- Rotating core of the exciter in a brushless generator. It carries a three-phase winding that feeds the main rotor's field through rotating diodes, 57 A after rectifying.
- Datum: the shaft's axis and the front end of the exciter's field.
- The fixed field surrounds it: eight poles, bore 202 mm, 85 mm long.
- It sits on a ground shaft seat of 90.08 mm diameter and must neither turn nor creep on it.
- Two insulating tubes of 13.8 mm outside diameter carry the main field's leads lengthwise through the core, 64 mm from the axis and 120 degrees apart.
- It turns at 1,500 rpm for days on end, so its iron is remagnetised at 4 × 25 = 100 Hz. The rotor is balanced as a whole.
- Our own winders must be able to rewind it.
- Quantity: 150 a year.

At 100 Hz a solid core would heat up from eddy currents, so it is a stack of insulated 0.5 mm sheets. An 85 mm stack matches the field's length and takes 170 sheets. That makes 25,500 a year, enough for a stamping tool. The sheets interlock in the press.

The outside diameter is 200 mm, which leaves a 1 mm air gap. Eight poles and three phases give 24 slots, one for each pole and phase.

The slots are 9 mm wide and 22 mm deep with parallel sides. The teeth are thus narrowest at the root, at about 11 mm. Each slot opens to the gap by only 3 mm. The 2 mm thick lips beside the opening hold the wires in against the spin, and a winder can still feed them through.

The 90 mm bore is honed and shrunk onto the seat with 0.08 mm interference, so it needs no keyway.

The leads use two 14 mm holes. I punch a third, so that the core stays in balance. At least 5 mm of steel remain between hole and slot.

The part in FreeCAD (millimetres):

```python
"""Exciter armature. z runs along the shaft's axis; the front end of the exciter's field, the brief's datum, lies at z = 860."""

import math

import FreeCAD as App
import Part
from FreeCAD import Vector

EXCITER_Z = 860
EXCITER_L = 85
EXCITER_BORE = 202
EXCITER_SEAT = 90
LEAD_HOLE = 14
LEAD_ANGLE = 52
FIELD_LEAD_CIRCLE = 128
Z = Vector(0, 0, 1)


def circle_of(d, count, z=0, start=0):
    """Points on a pitch circle about z."""
    angles = [math.radians(start + 360 * k / count) for k in range(count)]
    return [Vector(d / 2 * math.cos(a), d / 2 * math.sin(a), z) for a in angles]


def slot_pattern(count, r0, r1, wide):
    """Radial slots."""
    slot = Part.makeBox(r1 - r0, wide, EXCITER_L, Vector(r0, -wide / 2, EXCITER_Z))
    return [slot.rotated(Vector(0, 0, 0), Z, 360 * k / count) for k in range(count)]


ARMATURE_R = EXCITER_BORE / 2 - 1
ARMATURE_SLOTS = (24, ARMATURE_R - 24, ARMATURE_R - 2, 9)
FIELD_LEADS = circle_of(FIELD_LEAD_CIRCLE, 3, z=EXCITER_Z, start=LEAD_ANGLE)

base = Vector(0, 0, EXCITER_Z)
part = Part.makeCylinder(ARMATURE_R, EXCITER_L, base)
part = part.cut(Part.makeCylinder(EXCITER_SEAT / 2, EXCITER_L, base))
part = part.cut(slot_pattern(*ARMATURE_SLOTS))
part = part.cut(slot_pattern(ARMATURE_SLOTS[0], ARMATURE_R - 3, ARMATURE_R + 1, 3))
part = part.cut([Part.makeCylinder(LEAD_HOLE / 2, EXCITER_L, p) for p in FIELD_LEADS])

result = part.removeSplitter()
Part.show(result)
```
